- Job: the middle of a servo motor's frame. It holds the stator, joins two end shields and sheds heat.
- Datum: the motor axis and the front face. The rear face is 186 mm back.
- Shields: a spigot of 120.99 mm, 7 mm long, with an O-ring, enters each end.
- Stator stack: steel, 120.2 mm across, from 36 to 146 mm back, put in from the rear. Its windings reach 24 mm past each end, and 57.5 mm radius from 4 mm past each end on (53.5 mm before that), and need about 3 mm of air.
- Four M5 tie screws run full length at x ±36, y ±57 mm, at 4 kN each, and 3 more when hot.
- The front flange is 140 mm square. Stay within it, and keep 14 mm clear round each mounting screw, on a 165 mm circle at the corners.
- Torque on the stator: 43 N m peak, at -20 to 110 °C.
- Coolant mist outside, IP65.
- 5,000 a year.

The screws, ribs and bore all run the full length, so one extruded section in 6063-T6 gives them without cores or draft. It's sawn, then bored in one chucking so that stator and shields share an axis.

The raw bore is 118 mm. Registers of 121 mm go in 31 mm from the front and 35 mm from the rear, and keep about 3 mm from the windings. The stator seat is 120 H7. Between front register and seat a 118 mm lip remains as the stack's stop.

The fit leaves 0.165 to 0.2 mm of interference. At -20 °C it grows to 0.256 mm and puts 70,000 x 0.256 / 120 = 149 MPa in the wall, against a yield of 170. The screw holes therefore sit well out in the ribs, with 4.7 mm of web to the seat. Heated to 170 °C, the seat grows about 0.4 mm and the stack drops in.

Two lower corners are milled flat toward the front, which leaves 1.4 mm outside the screw holes there.

The model, in CadQuery:

```python
"""Housing.

The motor axis is z, with y up; the front face is at z = 0 and the rear face at z = -186.
Names in .._AT are places along the axis from the motor's mounting face, 14 mm ahead of the front face.
"""

import cadquery as cq

LEAD = 0.5  # lead-in chamfer of seats and spigots
CLEAR = {3: 3.4, 4: 4.5, 5: 5.5}  # ISO 273 clearance holes
FLANGE = 140
FLANGE_T = 14
FLAT_W, GROOVE, RIB_FOOT, RIB_TIP, CORE_D = 50, (61.5, 34), (63, 36), (63, 41.5), 132
HOUSING_AT, REAR_AT = -FLANGE_T, -200  # front and rear faces
HOUSING_L = HOUSING_AT - REAR_AT
HOUSING_BORE = 118  # as extruded
RELIEF_FROM_AXIS, RELIEF_AT, RELIEF_RUN, RELIEF_RISE, RELIEF_BLEND = 69, -150, 18, 6, 30  # flats on the two lower corners
RELIEF_ANGLES = (222, 318)
REGISTER_D, REGISTER_L, REGISTER_RAMP, REAR_REGISTER_L = 121, 31, 4, 35  # deep enough to stand 3 off the end turns
TIE_X, TIE_Y = 36, 57  # well out in the ribs: the web between hole and bore carries the stator's shrink fit
TIE_D = 5
STATOR_D = 120
STACK_AT = -50


def corners(x, y):
    return [(x, y), (-x, y), (-x, -y), (x, -y)]


TIE_HOLES = corners(TIE_X, TIE_Y)


def turned(*points):
    """A round piece from its (radius, z) corners, revolved about z."""
    return cq.Workplane("XZ").polyline(points).close().revolve(360, (0, 0, 0), (0, 1, 0))


def body():
    eighth = [(FLANGE / 2, FLAT_W / 2), GROOVE, RIB_FOOT, RIB_TIP]
    quarter = [*eighth, (RIB_TIP[1], RIB_TIP[1]), *((y, x) for x, y in reversed(eighth))]
    points = [*quarter, *((-y, x) for x, y in quarter), *((-x, -y) for x, y in quarter), *((y, -x) for x, y in quarter)]
    return (
        cq.Workplane("XY")
        .polyline(points)
        .close()
        .extrude(-HOUSING_L)
        .union(cq.Workplane("XY").circle(CORE_D / 2).extrude(-HOUSING_L))
        .edges("|Z")
        .fillet(1.2)
    )


register, bore, seat = REGISTER_D / 2, HOUSING_BORE / 2, STATOR_D / 2
shoulder, mouth, relief = STACK_AT - HOUSING_AT, REAR_REGISTER_L - HOUSING_L, RELIEF_AT - HOUSING_AT
housing = (
    body()
    .cut(cq.Workplane("XY").circle(bore).extrude(-HOUSING_L))
    .cut(cq.Workplane("XY").pushPoints(TIE_HOLES).circle(CLEAR[TIE_D] / 2).extrude(-HOUSING_L))
    .cut(turned((0, 0), (register + LEAD, 0), (register, -1), (register, -REGISTER_L), (bore, -REGISTER_L - REGISTER_RAMP), (0, -REGISTER_L - REGISTER_RAMP)))
    .cut(turned((0, shoulder), (seat, shoulder), (seat, mouth + 2), (register, mouth), (register, 1 - HOUSING_L), (register + LEAD, -HOUSING_L), (0, -HOUSING_L)))
)

flat, rib = RELIEF_FROM_AXIS, RELIEF_FROM_AXIS + RELIEF_RISE
run_out = (
    cq.Workplane("XZ", origin=(0, FLAT_W / 2, 0))
    .polyline([(flat, 1), (flat, relief), (rib, relief - RELIEF_RUN), (rib + 1, 1)])
    .close()
    .extrude(FLAT_W)
    .edges(cq.selectors.NearestToPointSelector((flat, 0, relief)))
    .fillet(RELIEF_BLEND)
)
for angle in RELIEF_ANGLES:
    housing = housing.cut(run_out.rotate((0, 0, 0), (0, 0, 1), angle))

result = housing
```
